Under the 1 mm top plate of a quadcopter's frame hangs a 1.6 mm drive board, with 11.4 mm between their facing surfaces. Four of these parts hold it there, on a 30.5 mm square. An M2 x 6 screw comes down through the plate and another comes up through the board.

Each part also carries a soft silicone grommet for the flight controller. The grommet has a 3.5 mm bore, is 6.6 mm across and 7.3 mm long, and rests on the drive board. It must be kept from riding up, and has to slip on from the board's end before the board is fitted. The load is only the two boards in flight, with vibration from the rotors. Compasses sit nearby, so nothing magnetic. We need 40,000 a year.

It is a round spacer with one step, so it is turned from bar. Aluminium 6061-T6 is light, non-magnetic and takes an M2 thread well.

The length is the 11.4 mm gap itself. The lower 7.3 mm is a 3.5 mm shank that fills the grommet's bore. Above that the post widens to 5 mm, and this shoulder holds the grommet down on the board without crushing it. A 0.2 mm chamfer at the foot helps the grommet on.

The M2 thread runs right through, which saves stopping a tap in a blind hole. The upper screw enters by 5 mm and the lower by 4.4 mm, so 2 mm stays free between their tips. The shank keeps 0.75 mm of wall round the thread, which is enough for two light boards but calls for a set torque.

CAD program (build123d, mm):

```python
"""Stack post. Tapped M2 right through. Origin at its foot, on the drive board."""

from build123d import *

ARM_Z = 75.5
ARM_T = 3
ARM_TOP = ARM_Z + ARM_T
DRIVE_Z = 65.5
DRIVE_T = 1.6
POST_D, POST_SHANK, POST_SHOULDER = 5, 3.5, 74.4
POST_L = ARM_TOP - DRIVE_Z - DRIVE_T
GROMMET_L = POST_SHOULDER - DRIVE_Z - DRIVE_T

with BuildPart() as post:
    with BuildSketch(Plane.XZ):
        Polygon((1, 0), (POST_SHANK / 2 - 0.2, 0), (POST_SHANK / 2, 0.2), (POST_SHANK / 2, GROMMET_L), (POST_D / 2, GROMMET_L), (POST_D / 2, POST_L), (1, POST_L), align=None)
    revolve()

result = post.part
```
